- Foot of a drone's GPS mast. It stays with the plastic hood when the hood is lifted off, and finds its place again on the plate below.
- Datum: the plate's top on the mast's axis. The plate is 1.2 mm thick, with an 11.4 mm hole there.
- The hood's inside is a sphere of 241 mm radius, centred 127 mm toward the nose and 174 mm below the plate's top. It meets the mast's axis about 30 mm up.
- Mast: 5 mm tube, its lower end 2 mm above the plate. A 1.5 mm pin, 4 mm above that end and toward the nose, fixes its heading for the compass.
- A 2.5 mm lead runs down the mast and out below.
- A 10 N sideways knock on the case at the top puts 1.3 N m on the part.
- Drizzle must not enter at the mast; 50 a year.

The knock is taken as a couple between hood and plate: 1.3 N m over 30 mm is about 43 N at the plate and 10 N more at the hood, which nylon carries easily. So the part reaches from one to the other.

Its top is a pad 20 mm in diameter, cut to the hood's sphere less 0.1 mm for glue. The bond keeps rain out between hood and pad. The mast is glued into its bore too, or rain would run down the 0.15 mm gap round it and out by the lead. Below it, an 11 mm stem sits in the plate's hole with 0.2 mm play a side. Its end tapers to 5.5 mm over the last 7 mm, so the hood guides itself home.

The mast's bore is 5.3 mm and ends on a floor 2 mm above the plate; a 3.5 mm hole carries on for the lead. A 1.6 mm cross hole takes the heading pin.

The slanted spherical top would be slow to machine. Printed in PA12 it costs no extra work.

The model, in CadQuery:

```python
"""Mast socket."""

import cadquery as cq

ARM_Z = 276
SHEET = 1.2
CENTRE_GAP = 30
UPPER_Z = ARM_Z + CENTRE_GAP / 2
UPPER_TOP = UPPER_Z + SHEET
DOME_R = 242
DOME_TOP = 360
CANOPY_WALL = 1
CANOPY_PAD_D = 20
MAST_X = -127
MAST_BORE, MAST_LEAD_D = 5.3, 3.5
MAST_PIN_HOLE = 1.6
MAST_PIN_IN = 4
GPS_Z = 438
SOCKET_D, SOCKET_SPIGOT, SOCKET_FLOOR = 11, 9, 2
MAST_Z = UPPER_TOP + SOCKET_FLOOR
MAST_PINS = (MAST_Z + MAST_PIN_IN, GPS_Z - MAST_PIN_IN)


def turned_profile(*points):
    """A half section in the XZ plane from (radius, height) points, to be revolved about Z."""
    return cq.Workplane("XZ").polyline(points).close()


def under_dome(x):
    """The canopy's hollow, less a glue line, for a piece that stands on the upper plate x from the centre."""
    return (
        cq.Workplane("XY")
        .sphere(DOME_R - CANOPY_WALL - 0.1)
        .translate((-x, 0, DOME_TOP - DOME_R - UPPER_TOP))
    )


def pin_hole(z):
    """The room of a mast pin, from the axis toward the nose."""
    return cq.Workplane("YZ", origin=(0, 0, z)).circle(MAST_PIN_HOLE / 2).extrude(SOCKET_D)


r, flare, bore, way = SOCKET_D / 2, CANOPY_PAD_D / 2, MAST_BORE / 2, MAST_LEAD_D / 2
hollow, hole = under_dome(MAST_X), pin_hole(MAST_PINS[0] - UPPER_TOP)
socket = (
    turned_profile(
        (way, -SOCKET_SPIGOT),
        (way + 1, -SOCKET_SPIGOT),
        (r, -2),
        (r, 17),
        (flare, 22),
        (flare, 42),
        (bore, 42),
        (bore, SOCKET_FLOOR),
        (way, SOCKET_FLOOR),
    )
    .revolve(360, (0, 0, 0), (0, 1, 0))
    .intersect(hollow)
    .cut(hole)
)

result = socket
```
